This sliding block lets one hip of a walking exoskeleton rise and fall with the patient's pelvis, by at least 45 mm. It runs on two upright 20 mm rods, 56 mm apart, in four ball bushes of 32 mm outside diameter and 45 length, rated 4 kN. Cross bars stand 222 mm apart, and rubber buffers midway between the rods take 38 mm of that, 31 below the block and 7 above. A spring round each rod pushes up on the block's underside through a seat 38 mm in diameter.

The hip arm's flange bolts to a face 30 mm ahead of the rods' plane with six M6 screws, at ±20 mm across and 19 below, 3 above and 25 above mid-height between the bars, when the block is 12 mm above its lower stop. Other parts begin 21 mm behind the rods, and on the outer side the forearm support's socket begins 50 mm out from midway between them. Arm, leg and half the patient weigh about 585 N, and act 377 mm ahead of the rods. The yearly need is 100.

The overhanging leg tries to tip the block with 585 N × 0.377 m = 220 N m, so the bushes should stand as far apart as the travel allows. At 134 mm high the block leaves 50 mm of travel, and its bushes' middles are 89 mm apart. Shared evenly, each takes 220 / 0.089 / 2 = 1.24 kN; the worst takes an estimated 1.55 of its 4.

It is milled from 6061-T6, with a bush seat bored from each end; the 29 mm bore between them leaves a shoulder for each bush. Width (96 mm) and the 19 mm behind the rods just cover the spring seats.

The arm's threads are 9.6 mm deep, so that their core holes stop over 2 mm short of the bush bores. A pocket from behind removes metal between the rods and leaves a 10 mm front wall. An M6 hole in each side, closed by a screw, lets grease reach the bushes.

The part in FreeCAD (millimetres):

```python
"""Float block."""

import FreeCAD as App
import Part
from FreeCAD import Vector

LEFT, RIGHT = 1, -1
PY = Vector(0, 1, 0)
PZ = Vector(0, 0, 1)
NZ = Vector(0, 0, -1)
PITCH = {3: 0.5, 4: 0.7, 5: 0.8, 6: 1, 8: 1.25, 10: 1.5}
LEAD_IN = 0.5


def grid(xs, ys, zs):
    many = lambda v: v if isinstance(v, (tuple, list)) else (v,)
    return [Vector(x, y, z) for x in many(xs) for y in many(ys) for z in many(zs)]


def both(half, middle=0):
    return (middle - half, middle + half)


FLOAT_FRONT = -253
FLOAT_ROD_X, FLOAT_ROD_Y, FLOAT_BUSH = both(28), -223, (20, 32, 45)  # ISO 10285, series 3; 89 apart, the worst takes 1.55 kN of its 4 with half the weight of an 85 kg patient on the hip arm
FLOAT_BLOCK, FLOAT_BLOCK_Z = (48, 19), (-68, 66)
ARM_SCREWS = (both(20), (-19, 3, 25))


def block(x, y, z):
    """A box between two values on each axis."""
    return Part.makeBox(x[1] - x[0], y[1] - y[0], z[1] - z[0], Vector(x[0], y[0], z[0]))


def drill(spots, way, d, depth):
    return [Part.makeCylinder(d / 2, depth, p, way) for p in spots]


def tap(spots, way, thread, depth):
    """Blind tapped holes; the core hole goes three pitches deeper."""
    return drill(spots, way, thread, depth) + drill(spots, way, thread - PITCH[thread], depth + 3 * PITCH[thread])


def lead_in(spots, way, d):
    """Chamfers the mouths of bores."""
    return [Part.makeCone(d / 2 + LEAD_IN, d / 2 - LEAD_IN, 2 * LEAD_IN, p, way) for p in spots]


def rounded(x, y, z, radius):
    """A block with its edges along y rounded."""
    box = block(x, y, z)
    edges = [e for e in box.Edges if e.BoundBox.YLength > (y[1] - y[0]) / 2]
    return box.makeFillet(radius, edges)


(half, back), (low, high), front = FLOAT_BLOCK, FLOAT_BLOCK_Z, FLOAT_FRONT - FLOAT_ROD_Y
part = block(both(half), (front, back), FLOAT_BLOCK_Z)
part = part.cut(rounded(both(9), (front + 10, back), (low + 8, high - 8), 7))  # lightening
part = part.cut(drill(grid(FLOAT_ROD_X, 0, high), NZ, FLOAT_BUSH[1] - 3, high - low))
for z, way in zip(FLOAT_BLOCK_Z, (PZ, NZ)):
    part = part.cut(drill(grid(FLOAT_ROD_X, 0, z), way, *FLOAT_BUSH[1:]))
    part = part.cut(lead_in(grid(FLOAT_ROD_X, 0, z), way, FLOAT_BUSH[1]))
for side, x in zip((RIGHT, LEFT), FLOAT_ROD_X):
    part = part.cut(drill([Vector(x, 0, (low + high) / 2)], Vector(side, 0, 0), 6, half))  # for greasing the bushes
part = part.cut(tap(grid(ARM_SCREWS[0], front, ARM_SCREWS[1]), PY, 6, 9.6))

result = part.removeSplitter()
Part.show(result)
```
